A technician opens the door of a laboratory vacuum chamber by this grip, often with gloves on.

- It stands upright on two round posts, 96 between centres. The posts hold it 17 off the door, and their ends are 7.5 across.
- An M4 screw comes through each post from behind the door and stands 4 out of its end. Nothing of it may show in front.
- The usual pull is about 20 N. Allow 100 N at any point along the grip, its ends included.
- The door is 150 high here, and the grip should not stand past it.
- It is wiped with alcohol and must not chip or stain.
- One per machine, 120 machines a year.

A straight grip on two posts needs no more than a length of bar. Bright 8 mm square stock in 304 is sawn, rounded at its edges, tapped and polished. It has no coating to chip, and alcohol does not mark it.

- **Section 8 × 8:** the posts' ends of 7.5 stay within its width, with 0.25 to spare on each side.
- **Length 134:** it runs 19 past each post and stays within the door's 150. Between the posts' ends 88 is clear for gloved fingers.
- **Strength:** the worst pull is 100 N at one end, 19 from the post. There the thread leaves about half the width: 100 × 19 / (4 × 8² / 6) = 45 MPa, far below what 304 bears. A pull in the middle gives 100 × 96 / 4 / (8³ / 6) = 28 MPa.
- **Threads M4, 5.1 deep:** they take the 4 of screw with some to spare. With their core holes they end 1.5 under the front face, so it stays unbroken.
- **Edges rounded by 0.5:** left sharp, they and the corners of the sawn ends can cut a glove or a finger, so every outer edge is rounded. The flat that meets the posts is then 7 wide. The posts' ends reach 0.25 over the rounds, which have fallen by only 0.07 there, so they still sit firmly.

The part in CadQuery (millimetres):

```python
"""Handle bar. It lies with the face that meets the posts down, on z = 0, and its length along y."""

import cadquery as cq

SIDES = (-1, 1)
PITCH = {3: 0.5, 4: 0.7, 5: 0.8, 6: 1, 8: 1.25}
HANDLE_BAR = 8
HANDLE_L = 134
HANDLE_PITCH = 96
HANDLE_ROUND = 0.5  # on every outer edge, for the hand


def drill(body, points, d, depth):
    """Holes in the body, entering at points on its underside and running up."""
    return body.cut(cq.Workplane("XY").pushPoints(points).circle(d / 2).extrude(depth))


def tap(body, points, m, depth):
    """Blind threads; the core hole runs two pitches deeper."""
    pitch = PITCH[m]
    body = drill(body, points, m, depth)
    return drill(body, points, round(m - pitch, 1), depth + 2 * pitch)


bar = cq.Workplane("XY").box(HANDLE_BAR, HANDLE_L, HANDLE_BAR, centered=(True, True, False))
bar = bar.edges().fillet(HANDLE_ROUND)
bar = tap(bar, [(0, s * HANDLE_PITCH / 2) for s in SIDES], 4, 5.1)

result = bar
```
